A round housing at the top of a camera turret holds a control board and needs a cover against rain. The datum is the cover's seat on four screw posts.
- Posts: 7 mm across, on a 66 mm radius at 45°, with pilot holes for 2.9 mm screws.
- Housing rim: 146 mm outside diameter, 2 mm below the datum. A 3 mm foam gasket lies on it and should be squeezed to 2 mm. The gasket also hugs the motor.
- A 50 mm motor passes through the middle.
- Cover and housing turn endlessly under a fixed roof, whose screw heads on a 57 mm radius are 5.9 mm above the datum. Other heads, 79 mm or more from the axis, come down to 2 mm above it. The wall around is 174 mm inside.
- Must come off for work on the board.
- 60 a year, used outdoors.

The gap under the fixed roof decides the thickness. I make the disc 2 mm, so a 2.4 mm screw head on it ends 4.4 mm above the seat and still passes below the roof's screws.

At 60 a year I sinter it in nylon. That gives the skirt in the same piece: it hangs 5 mm down and overlaps the housing's rim by 3 mm, so water running off the top drips outside the gasket. The skirt is 149 mm outside and 146.6 mm inside, 0.3 mm clear of the rim all round.

The posts stop the cover when the foam has been pressed from 3 to 2 mm, so the squeeze doesn't depend on how hard the screws are driven. The motor's hole is 50.6 mm. It doesn't seal by itself; the gasket under it does. Four plain 3.2 mm holes take the screws.

The model, in CadQuery:

```python
"""Head lid. Its skirt hangs over the head's rim; its underside is z = 0."""

import cadquery as cq

ROOM = 0.2
CLEAR = {2: 2.4, 2.9: 3.2, 3: 3.4, 4: 4.5, 5: 5.5}  # clearance holes
HEAD_D = 146
LID_T = 2
LID_SCREW_R = 66
PAN_MOTOR = (50, 26)

result = (
    cq.Workplane("XY", origin=(0, 0, -5))
    .circle((HEAD_D + 3) / 2)
    .extrude(5 + LID_T)
    .faces(">Z")
    .edges()
    .chamfer(0.6)
    .cut(cq.Workplane("XY", origin=(0, 0, -5)).circle((HEAD_D + 3 * ROOM) / 2).extrude(5))
    .cut(cq.Workplane("XY").circle((PAN_MOTOR[0] + 3 * ROOM) / 2).extrude(LID_T))
    .cut(
        cq.Workplane("XY")
        .polarArray(LID_SCREW_R, 45, 360, 4)
        .circle(CLEAR[2.9] / 2)
        .extrude(LID_T)
    )
)
```
